A rider sits high above the deck, so the feet need a rest. This piece carries the heels. It will also be stood on while people climb in: take 1,000 N at any point, the ends included.

Datum: the rider's centre plane and the deck's top. The rest runs straight across, level, with its centre line 173 mm above the deck. Two upright steel posts carry it, 190 mm to the rider's right and 250 mm to the left. They are round tube, 31.75 mm outside, and their tops will be notched to suit your piece. Heels should find support anywhere within 290 mm of the centre plane. Ribbed rubber plugs for 31.75 mm tube are to hand for any open ends.

Shoes scuff it, indoors. Six a year.

Heels land anywhere and slide, so a plain round tube serves best: no edges, and the same shape wherever the foot comes down.

It is 610 mm long, from 310 mm on the right to 300 mm on the left, which covers the 290 mm asked for on both sides.

The worst place is the right end, 120 mm beyond its post: 1,000 × 0.12 = 120 N m. Between the posts, 440 mm apart, a person's weight gives 110 N m, nearly the same. Tube of 31.75 × 1.6 has a modulus of 1,088 mm³, so the stress is 110 MPa in S235 with a yield of 235.

It has the posts' diameter, so the notch wraps nearly half of it and gives a long weld. The tube is sawn square, without holes, and is painted after welding. A rubber plug then closes each end and covers its sawn edge.

The model, in CadQuery:

```python
"""Heel bar, drawn along z. z = 0 is the rider's centre plane and +z points to the rider's left; the z axis is the bar's centre line, 173 mm above the deck."""

import cadquery as cq

INCH = 25.4
FOOT_TUBE = (1.25 * INCH, 1.6)
HEEL_BAR = (-310, 300)

outside, wall = FOOT_TUBE
start, end = HEEL_BAR

result = (
    cq.Workplane("XY", origin=(0, 0, start))
    .circle(outside / 2)
    .circle(outside / 2 - wall)
    .extrude(end - start)
)
```
